A planet gear of the fast stage needs a pin held at one end only. The carrier is a plate 5 mm thick with a 7 mm hole.

From the carrier's face the pin must offer 10.2 mm of running length, 8 mm in diameter, for a needle cage and two washers (8 × 14 × 1). It must also stop the outer washer from coming off. The middle of the gear is 5.1 mm from the face, and the load there is 350 N at peak.

Space is short at the free end: a fixed wall stands 12.5 mm from the carrier's face, and from 11 mm on a rotating hub comes within 8.5 mm of the pin's axis. The carrier floats about 0.3 mm. The pin is fitted from the free end, after the gear. Oil reaches everything. 1,200 a year.

Needles roll on the pin, so it is 100Cr6, turned, hardened through and ground.

It has three diameters. A 7.03 mm stud, 5 mm long, presses into the carrier's hole. The 8 mm raceway forms a shoulder against the carrier's face, which fixes the running length at 10.2 mm however hard the pin is pressed. A 12 mm head, 1.5 mm thick, holds the outer washer, so no clip or groove is needed.

The head ends 11.7 mm from the carrier. That leaves 0.8 mm to the wall, more than the carrier's float, and its 6 mm radius clears the hub by 2.5 mm.

A grinding wheel leaves a radius of up to 0.3 mm in an inner corner. In plain corners that would hold the shoulder as much as 0.3 mm off the carrier's face and foul the outer washer. So there are two reliefs, each 0.6 mm wide and 0.2 mm deep: one in the stud next to the shoulder, one in the raceway next to the head. They are deep enough to take the turning tool's own 0.2 mm radius. The one at the head lies under the outer washer, clear of the needles, and leaves the washer 0.4 mm of raceway to sit on.

The weakest section is the relief at the root of the stud, 6.63 mm in diameter. The hole grips the stud only from 0.6 mm inside the face, so the moment there is 350 N × 5.7 mm = 1,995 Nmm. That gives 70 MPa, so one-sided support is enough.

The part in CadQuery (millimetres):

```python
"""Input planet pin, head up. z = 0 is the stud's free end, so the carrier's face is at z = 5.

Stations (_AT and _END) are distances behind the gearmotor's output face.
"""

import cadquery as cq

EDGE = 0.3                      # broken edge
PRESS = 0.03                    # interference of a press fit
INPUT_GEARS_AT, INPUT_FACE = 81.6, 9
PIN_D = 8
WASHER_T = 1
END_PLAY = 0.1
RECESS = 0.5
CHEEK = WASHER_T - RECESS + END_PLAY                    # from a planet's face to the carrier
FIRST_PLATE_AT = 76
FIRST_END = INPUT_GEARS_AT - CHEEK
STUD_D, PIN_HEAD_D, PIN_HEAD_AT = 7, 12, INPUT_GEARS_AT + INPUT_FACE + CHEEK
PIN_RELIEF_W, PIN_RELIEF = 0.6, 0.2                     # for the grinding wheel; the corner radius of 0.2 at most is left out
INPUT_PIN = [
    (0, FIRST_PLATE_AT),
    (STUD_D + PRESS, FIRST_PLATE_AT), (STUD_D + PRESS, FIRST_END - PIN_RELIEF_W),
    (STUD_D + PRESS - 2 * PIN_RELIEF, FIRST_END - PIN_RELIEF_W), (STUD_D + PRESS - 2 * PIN_RELIEF, FIRST_END),
    (PIN_D, FIRST_END), (PIN_D, PIN_HEAD_AT - PIN_RELIEF_W),
    (PIN_D - 2 * PIN_RELIEF, PIN_HEAD_AT - PIN_RELIEF_W), (PIN_D - 2 * PIN_RELIEF, PIN_HEAD_AT), (PIN_HEAD_D, PIN_HEAD_AT),
    (PIN_HEAD_D, PIN_HEAD_AT + 1.5),
    (0, PIN_HEAD_AT + 1.5),
]                               # (diameter, station)

pin = (
    cq.Workplane("XZ")
    .polyline([(d / 2, station - FIRST_PLATE_AT) for d, station in INPUT_PIN])
    .close()
    .revolve(360, (0, 0, 0), (0, 1, 0))
    .faces("<Z or >Z")
    .edges()
    .chamfer(EDGE)
)

result = pin
```
